Two gripper jaws slide on one line and must always stand equally far from the centre; this lever couples them through two links. It turns on a 12 mm shoulder screw at the centre. The jaws' link pins lie on a line through that pivot and move from 150 to 100 mm on either side, and the links measure 129.3 mm between holes. The links hang below the lever on 8 mm shoulder screws with M6 threads, and at most 9 mm of height is free between the links and the post above the pivot. When the jaws are set for small wheels and nearly shut, their beams pass over the lever's ends, 12 mm above the links. If one jaw meets the wheel first, each link carries up to 431 N. The gripper works in paint dust, and 300 are built a year.

Two equal arms on one pivot move the jaws alike, so the lever is a straight bar with round ends. The arms are 40 mm long. Below 29.3 mm they could not bring the jaw pins in to 100 mm at all. At 40 mm the bar swings from 52° to 130°, evenly about the square position, and stays far from dead centre.

It is cut from 8 mm S235, 24 mm wide. One link pushes and the other pulls, both in the same direction, so the pivot takes 862 N, and the weakest section, through its hole, bends with 431 x 40 / 671 = 26 MPa.

The pivot hole is reamed to 12.03 mm, because play there lets the wheel sit off centre. The ends are tapped M6 right through, which gives the link screws 8 mm of thread and needs no nuts above. But a standard shoulder screw of 8 mm has 11 mm of thread, which stands 3 mm out of the lever. When the lever rides up against its post, its top is 9 mm above the links, so threads of full length would reach 12 mm and touch the jaws' beams. They are therefore shortened to 8 mm, and their cut ends chamfered, before the screws are fitted. They then end flush with the lever's top, and the beams pass 3 mm above them even when the lever rides up.

CAD program (CadQuery, mm):

```python
"""Rocker. ."""

import cadquery as cq

ROCKER_RADIUS = 40
ROCKER_THICK = 8
PIN = 8
PIN_FIT = PIN + 0.03
PIVOT = 12
PIVOT_FIT = PIVOT + PIN_FIT - PIN
SHOULDER_SCREWS = {PIN: ((6, 8), 13, 5.5), PIVOT: ((10, 16), 18, 9)}  # by the shoulder: thread and its length, head, head's height. Only the thread's size is used here; the M6 thread is shortened from the 11 of ISO 7379 to 8, to end flush with the lever

PIN_THREAD = SHOULDER_SCREWS[PIN][0]

rocker = (
    cq.Workplane("XY")
    .slot2D(2 * ROCKER_RADIUS + 24, 24)
    .extrude(ROCKER_THICK)
    .faces(">Z")
    .workplane(origin=(0, 0, ROCKER_THICK))
    .hole(PIVOT_FIT)
    .faces(">Z")
    .workplane(origin=(0, 0, ROCKER_THICK))
    .pushPoints([(-ROCKER_RADIUS, 0), (ROCKER_RADIUS, 0)])
    .hole(PIN_THREAD[0])
)

result = rocker
```
